Please design the support behind a robot's lift column. Datum: the column's rear face and the deck.

**Column:** 170 mm wide, with M6 threads 73 mm either side of the middle, at heights of 133, 333, 533 and 717 mm. The arm tips it forward with up to 120 Nm about an edge 122 mm ahead of the datum.

**Deck:** M6 threads 33 and 78 mm behind the datum, 96 mm either side.

**In the way:** the column's foot, 192 mm wide, reaches 5 mm back and 95 mm up. Behind it a belt box, 84 mm wide, reaches 95 mm back and 65 mm up. On this lies a 5 mm plate, 90 mm wide, and on the plate stands a 60 mm square motor, its axis 50 mm back, up to 212 mm high. Its pulley hangs 31 mm down into the box. The motor must come out rearward, once it is lifted clear; the plate stays. The motor's cables leave to one side 270 mm up, and the column's 300 mm up.

**To carry:** an upright plate with electronics, 7 kg together, behind the motor, on M5 screws 36 mm either side at 46, 354 and 654 mm.

The cabinet leaves 168 mm of width at the column. Either side of this its front wall reaches 10.5 mm back, and 17.5 mm when the cabinet is slid back to be lifted off. 100 a year.

The support has to reach round a motor and stay stiff, which suits a hat section: laser-cut from 3 mm S235, bent and zinc plated.

Its flanges lie on the column and end 82 mm from the middle, inside the cabinet's 168 mm. Eight M6 screws hold them. The hat is 116 mm wide and 103 mm deep, so it clears the belt box and gives the electronics plate a flat back with six holes for press-in nuts. It is 740 mm high. A window of 72 x 250 mm lets the motor out, the lower windows in the sides let the cables out, and the front edge is cut back round the foot.

Two feet turn outward onto the deck. They begin 18 mm behind the datum, 0.5 mm clear of the cabinet's wall when it is slid back. Held 177 mm behind the tipping edge, they pull with 120 / 0.177 = 680 N, or 340 N each. At 38 mm from the side wall, a foot 73 mm long sees about 120 MPa.

Column and deck are fixed separately, so the feet have 9 mm holes for M6 screws under thick washers.

The model, in build123d:

```python
"""Brace. A hat section from the deck to the column's back, round the lift motor.

x runs rearward and z up, from the floor under the drive axle: the column's rear face is at x = 27, the deck at z = 260.
"""

import math
from build123d import *

X = Vector(1, 0, 0)
Z = Vector(0, 0, 1)
SIDES = (-1, 1)
CUT = Mode.SUBTRACT
CLEAR = {2: 2.4, 2.5: 2.9, 3: 3.4, 4: 4.5, 5: 5.5, 6: 6.6, 8: 9}  # ISO 273 medium
CLINCH_HOLE = {4: 5.4, 5: 6.4}  # self-clinching nuts


def sin(a): return math.sin(math.radians(a))


def tan(a): return math.tan(math.radians(a))


def paired(xs, y, z): return [(x, side * y, z) for x in xs for side in SIDES]


BASE_Y = 230
DECK_Z = 260
BEARER_Y = 96
COLUMN_BACK = 27
COLUMN_Z = 355
BACK_Y = 73
BOX_TOP = 330
THROAT_Y = 84
BRACE_T = 3
BRACE_Y = 58
BRACE_BACK = 130
BRACE_TOP = 1000
BRACE_FOOT = 110
BRACE_ZS, BRACE_FEET = (393, 593, 793, 977), paired((60, 105), BEARER_Y, DECK_Z)
BACKPLATE_SCREWS = [(BRACE_BACK, s * 36, z) for s in SIDES for z in (306, 614, 914)]


def outline(corners):
    """A closed sketch through corners (x, y) or (x, y, radius)."""
    at, runs = [Vector(c[0], c[1]) for c in corners], []
    for k, corner in enumerate(corners):
        here, radius = at[k], corner[2] if len(corner) > 2 else 0
        if not radius:
            runs.append([here])
            continue
        back, on = (at[k - 1] - here).normalized(), (at[(k + 1) % len(at)] - here).normalized()
        half = back.get_angle(on) / 2
        runs.append([here + back * (radius / tan(half)), here + (back + on).normalized() * (radius / sin(half) - radius), here + on * (radius / tan(half))])
    edges = []
    for run, following in zip(runs, runs[1:] + runs[:1]):
        if len(run) == 3:
            edges.append(Edge.make_three_point_arc(*run))
        if (following[0] - run[-1]).length > 1e-6:
            edges.append(Edge.make_line(run[-1], following[0]))
    return Face(Wire(edges))


def rect(x0, x1, y0, y1, r=0):
    return outline([(x0, y0, r), (x1, y0, r), (x1, y1, r), (x0, y1, r)])


def both_halves(corners):
    """The corners and their mirror image across y = 0, as one run."""
    return corners + [(c[0], -c[1], *c[2:]) for c in reversed(corners)]


def strip(path, t):
    """The section of a bent sheet: path is one face, with its radii, and the metal lies to its left."""
    at, other = [Vector(c[0], c[1]) for c in path], []
    ways = [(b - a).normalized() for a, b in zip(at, at[1:])]
    for k, corner in enumerate(path):
        a, b = ways[max(k - 1, 0)], ways[min(k, len(ways) - 1)]
        spot = at[k] + Z.cross(a + b) * (t / (1 + a.dot(b)))
        other.append((spot.X, spot.Y, corner[2] - math.copysign(t, a.cross(b).Z) if len(corner) > 2 else 0))
    return outline(list(path) + other[::-1])


def pull(sketch, plane, start, end, mode=Mode.ADD):
    extrude(plane.offset(start) * sketch, amount=end - start, dir=plane.z_dir, mode=mode)


def along_x(sketch, x0, x1, mode=Mode.ADD): pull(sketch, Plane.YZ, x0, x1, mode)  # sketched in y, z


def along_y(sketch, y0, y1, mode=Mode.ADD): pull(sketch, Plane.XZ, -y1, -y0, mode)  # sketched in x, z


def along_z(sketch, z0, z1, mode=Mode.ADD): pull(sketch, Plane.XY, z0, z1, mode)  # sketched in x, y


def aim(at, way):
    """The place whose z axis points along way."""
    return Plane(tuple(at), z_dir=tuple(way)).location


def moved(spots, way, by):
    return [tuple(Vector(spot) + way * by) for spot in spots]


def sink_tool(spots, way, corners):
    tool = Solid.revolve(Plane.XZ * outline(corners), 360, Axis.Z)
    add([aim(spot, way) * tool for spot in spots], mode=CUT)


def drilled(spots, way, d, depth, head=0, sink=0, blind=False, reamed=False):
    """Holes that are entered from the side way. head and sink: a counterbore; head alone: a countersink."""
    r = d / 2
    if sink:
        mouth = [(0, 0), (head / 2, 0), (head / 2, -sink), (r, -sink)]
    elif head:
        mouth = [(0, 1), (head / 2, 1), (head / 2, 0), (r, r - head / 2)]
    else:
        mouth = [(0, 0), (r, 0)]
    sink_tool(spots, way, mouth + [(r, -depth), (0, -depth - blind * r * tan(31))])


t, inner = BRACE_T, BRACE_Y - BRACE_T
with BuildPart() as part:
    along_z(strip(both_halves([(COLUMN_BACK, THROAT_Y - 2), (COLUMN_BACK, inner, 2 * t), (BRACE_BACK - t, inner, t)]), t), DECK_Z + 4 * t, BRACE_TOP)
    along_y(rect(0, 45, 0, COLUMN_Z + 8), -BASE_Y, BASE_Y, CUT)
    for s in SIDES:
        toe = [(s * inner, DECK_Z + 4 * t), (s * inner, DECK_Z, 2 * t), (s * BRACE_FOOT, DECK_Z)]
        along_x(strip(toe[::s], t), 45, BRACE_BACK - 12)
    along_x(rect(-36, 36, BOX_TOP + 10, 590, 15), BRACE_BACK - t, BRACE_BACK, CUT)  # the lift motor comes out here
    for z in (440, 680):
        along_y(rect(55, BRACE_BACK - 25, z, z + 190, 20), -BASE_Y, BASE_Y, CUT)
    drilled([(COLUMN_BACK + t, s * BACK_Y, z) for s in SIDES for z in BRACE_ZS], X, CLEAR[6], t)
    drilled(moved(BRACE_FEET, Z, t), Z, CLEAR[8], t)
    drilled(BACKPLATE_SCREWS, X, CLINCH_HOLE[5], t)

result = part.part
```
